The melting conductor of a 7.2 kV, 60 Hz current-limiting fuse, embedded in quartz sand.

- It carries 1 A continuously, and with a small tin ball at its middle it must open in 300 s at 2.0 to 2.4 A.
- On a 50 kA rms fault it must burst well before the first crest, and its arc may not exceed 36 kV.
- It is wound on a six-ribbed ceramic core. A helical groove of 8 mm pitch crosses the ribs, with its floor 0.4 mm wide and 3.6 mm from the axis.
- At each end it joins a 0.1 mm silver wire in the same groove. These wires begin 21 flutes from the middle on either side, about 168 mm apart along the winding.
- The joints must outlast the tin, which melts at 232 °C.

One per fuse makes 30,000 a year.

Fine silver wire of 0.05 mm has a section of 0.002 mm² and melts at about 0.31 A²s. A 50 kA fault rises at 26.7 A/µs, so the wire bursts after 11 µs at 290 A. Taking 0.4 to 0.5 × length × √(A/mm²), 168 mm of it gives an arc of 26 to 32 kV, under the 36 allowed. With the tin ball I estimate that it opens in 300 s at 2.18 A. Both figures need a type test.

The wire is wound taut under light tension, so it runs straight across each flute and bends only over the ribs, where the groove holds it. Sand can reach it along every span.

Each end runs two flutes past the start of the thicker wire. The two lie side by side there and are spot welded in three flutes, with no solder to melt before the tin does.

CAD program (CadQuery, mm):

```python
"""Element. The fine middle length, which bursts first and limits the current."""

from math import cos, radians, sin, tan
import cadquery as cq

RIBS = 6
PITCH = 8
WIRE_X, WIRE_R, TAIL = 3.4, 2, 0.8  # taut wire: axis to a span, radius over a rib, end past a flute's middle
ELEMENT_D = 0.05
ELEMENT_END = 23
RIB_ANGLE = 360 / RIBS


def course(d, first, last):
    """The ends and corners of a wire that runs taut from rib to rib, from one flute to another."""
    r = WIRE_X + d / 2
    span = 2 * r * tan(radians(RIB_ANGLE / 2))
    places = [(first, -TAIL), *[(flute, span / 2) for flute in range(first, last)], (last, TAIL)]
    points = []
    for flute, y in places:
        a = radians(flute * RIB_ANGLE)
        z = (flute + y / span) * PITCH / RIBS
        points.append(cq.Vector(r * cos(a) - y * sin(a), r * sin(a) + y * cos(a), z))
    return points


d = ELEMENT_D
first = -ELEMENT_END
last = ELEMENT_END

corners = course(d, first, last)
path = cq.Wire.makePolygon(corners).fillet(WIRE_R)
winding = (
    cq.Workplane(cq.Plane(origin=corners[0], normal=corners[1] - corners[0]))
    .circle(d / 2)
    .sweep(path, transition="transformed")
)

result = winding
```
